Two landing-gear legs have to hang from the end of a carbon cross tube inside a wing. The tube is 30 mm in diameter and runs spanwise; take its axis as datum. The legs are 16 mm tubes with M4 threads in their top ends. They stand upright 33 mm ahead of and behind the axis, and must unbolt from above. Plywood ribs 4 mm thick flank the joint with their near faces 22 mm apart; they are to be carried by it and kept from turning. Just ahead of the front leg the wing is about 39 mm deep. A crabbed landing puts 160 N sideways on the pair, 507 mm below the axis, along with 265 N upward. Make 12 a year.

The sideways load brings about 39 N m into each leg at its socket, so I mill one solid block in 6061-T6 with both sockets bored in the same set-up. That keeps the legs parallel.

The block is 88 x 35 x 22 mm. Each socket is 16.1 mm wide and 32 mm deep, and ends in a 3 mm seat with a 4.5 mm hole for the bolt. The leg pries with about 1.8 kN on half that depth, or 14 MPa at the mouth. The 2.95 mm walls then see about 39 MPa around the bore, far below yield.

A 35 mm hub, 46 mm long, gives the cross tube a long glue joint in its 30.1 mm bore. It stands out 12 mm on each side to carry the ribs. A 3 mm dowel through block and ribs stops them turning. The sockets and the bore have lead-ins, so the tubes enter without splitting.

CAD program (build123d, mm):

```python
"""Fin bracket, for two landing-gear legs (posts). Both sockets are bored in one set-up.

The origin is on the cross tube's axis, midway between the ribs: x points forward, y up and z along the tube.
"""

from build123d import *

SIDES = (1, -1)  # front, rear
GLUE = 0.1  # play on the diameter, for the glued tube and dowel and for the bolted legs
LEAD_IN = 0.5
CLEAR = {3: 3.4, 4: 4.5, 5: 5.5}  # clearance holes
FRONT_TUBE_D = 30
WINDOW_R = 4
POST_D = 16
POST_PITCH = 66
BRACKET_W, BRACKET_H, BRACKET_HUB, BRACKET_SEAT, BRACKET_R = 22, 35, 46, 3, 3  # one on each end of the cross tube, which takes the legs' side load in bending
DOWEL_D = 3
DOWEL_AT = (-21, 12.5)
HUNG = (Align.CENTER, Align.CENTER, Align.MAX)
DOWN = Rot(90, 0, 0)


def opening(corners, radius=WINDOW_R):
    face = Face(Wire.make_polygon(corners))
    face = face.fillet_2d(radius, face.vertices())
    return face if face.normal_at().Z > 0 else -face


def box_between(xs, ys, radius=WINDOW_R):
    return opening([(xs[0], ys[0]), (xs[1], ys[0]), (xs[1], ys[1]), (xs[0], ys[1])], radius)


def bracket_outline():
    return box_between([k * (POST_PITCH + BRACKET_W) / 2 for k in (-1, 1)], (-BRACKET_H / 2, BRACKET_H / 2), BRACKET_R)


with BuildPart() as bracket:
    extrude(bracket_outline(), BRACKET_W / 2, both=True)
    Cylinder(BRACKET_H / 2, BRACKET_HUB)
    Hole((FRONT_TUBE_D + GLUE) / 2, BRACKET_HUB)
    chamfer(bracket.edges().filter_by(GeomType.CIRCLE).filter_by(lambda edge: abs(edge.radius - (FRONT_TUBE_D + GLUE) / 2) < 0.01), LEAD_IN)
    with Locations(DOWEL_AT):
        Hole((DOWEL_D + GLUE) / 2, BRACKET_W)
    with Locations(*[Pos(k * POST_PITCH / 2, -BRACKET_H / 2) * DOWN for k in SIDES]):
        CounterBoreHole(CLEAR[4] / 2, (POST_D + GLUE) / 2, BRACKET_H - BRACKET_SEAT, BRACKET_H)
        Cone(POST_D / 2 - 1, (POST_D + GLUE) / 2 + LEAD_IN, 1 + GLUE / 2 + LEAD_IN, align=HUNG, mode=Mode.SUBTRACT)

result = bracket.part
```
